A zoom camera rides beside a robot's gripper, more than a metre from the shoulder that lifts it. This part is its weatherproof body.

Measured from its rear end, along its axis:
- Camera: 51.8 mm across, slid in from behind and bonded; its front ring stops at 99 mm. It looks forward through a clear 40 mm.
- Front glass: 46 x 3 mm, bonded in from the front with elastic sealant.
- Rear cover: flat, with six M2.5 screws on a 58 mm circle.
- Saddle on the hand: a hollow of 64 mm diameter from 22 to 41 mm, with two M3 screws at 27 and 36 mm.
- Side hole at 96 mm, opposite the saddle: closed by an M2.5 x 4 button screw, which ends 2 mm short of the camera. The bond alone keeps the camera from turning.

It gets rain, hosing and knocks against door frames. Every 100 g here costs the shoulder about 1.2 N m. One per robot, 40 a year.

Mass at the end of the arm decides the material. The plain wall alone is about 108 cm³: 290 g in aluminium, but 125 g in PA6. Nylon also gives a little under a knock.

The tube is 64 mm outside and 52 mm inside. The 6 mm wall is there for the threads: the rear M2.5 holes run along its middle, and the saddle's M3 screws hold in its full thickness. The body is 106 mm long.

Near the front a 3 mm lip with a 42 mm opening serves both sides. The camera stops against its back, and the glass lies on its front. The glass's seat is 48 mm wide, which leaves a 1 mm seam all round. Nylon swells as it takes up water, and the soft sealant in that seam follows it.

It is turned from thick-walled tube from both ends, then drilled and tapped in a jig.

CAD program (build123d, mm):

```python
"""Camera tube. z runs forward along its axis: the rear end lies at z = 145, and the saddle on the +y side."""

import math
from build123d import *

PITCH = {2.5: 0.45, 3: 0.5, 4: 0.7, 5: 0.8, 6: 1, 8: 1.25}
HAND_CAMERA_D = 64
HAND_CAMERA_Z = (145, 251)
SADDLE_Z = 167
SADDLE_T = 19
DOWN = (Align.CENTER, Align.CENTER, Align.MAX)
Y = Vector(0, 1, 0)
Z = Vector(0, 0, 1)


def at(point, out=Z, along=None):
    """A place whose z points out of the work."""
    return Plane(origin=point, x_dir=along, z_dir=out).location


def polar(radius, degrees):
    return radius * math.cos(math.radians(degrees)), radius * math.sin(math.radians(degrees))


def bolt_circle(radius, count, z, out=Z, start=0):
    return [at((*polar(radius, start + 360 * k / count), z), out) for k in range(count)]


def half_section(*corners):
    """The outline that a turned piece is revolved from: corners (r, z), or (r, z, chamfer)."""
    points = []
    for k, corner in enumerate(corners):
        here = Vector(corner[0], 0, corner[1])
        if len(corner) == 2:
            points.append(here)
            continue
        for other in (corners[k - 1], corners[(k + 1) % len(corners)]):
            points.append(here + (Vector(other[0], 0, other[1]) - here).normalized() * corner[2])
    return Face(Wire.make_polygon(points))


def drill(places, d, depth, lead_in=0):
    with Locations(*places):
        Cylinder(d / 2, depth, align=DOWN, mode=Mode.SUBTRACT)
        if lead_in:
            Cone(d / 2, d / 2 + lead_in, lead_in, align=DOWN, mode=Mode.SUBTRACT)


def tap(places, m, depth):
    """A blind thread, drilled three pitches deeper."""
    drill(places, m, depth)
    drill(places, m - PITCH[m], depth + 3 * PITCH[m])


SADDLE_SCREWS_Z = (SADDLE_Z + 5, SADDLE_Z + SADDLE_T - 5)
CAMERA_TUBE_SCREW = at((0, -HAND_CAMERA_D / 2, HAND_CAMERA_Z[1] - 10), -Y)

(rear, front), r = HAND_CAMERA_Z, HAND_CAMERA_D / 2
with BuildPart() as tube:
    revolve(half_section((26, rear, 0.3), (r, rear, 0.3), (r, front, 2), (24, front, 0.5), (24, front - 4), (21, front - 4), (21, front - 7), (26, front - 7)), Axis.Z)
    tap(bolt_circle(29, 6, rear, -Z), 2.5, 7)
    drill([at((0, r, z), Y) for z in SADDLE_SCREWS_Z], 3, 7)
    drill([CAMERA_TUBE_SCREW], 2.5, 7)

result = tube.part
```
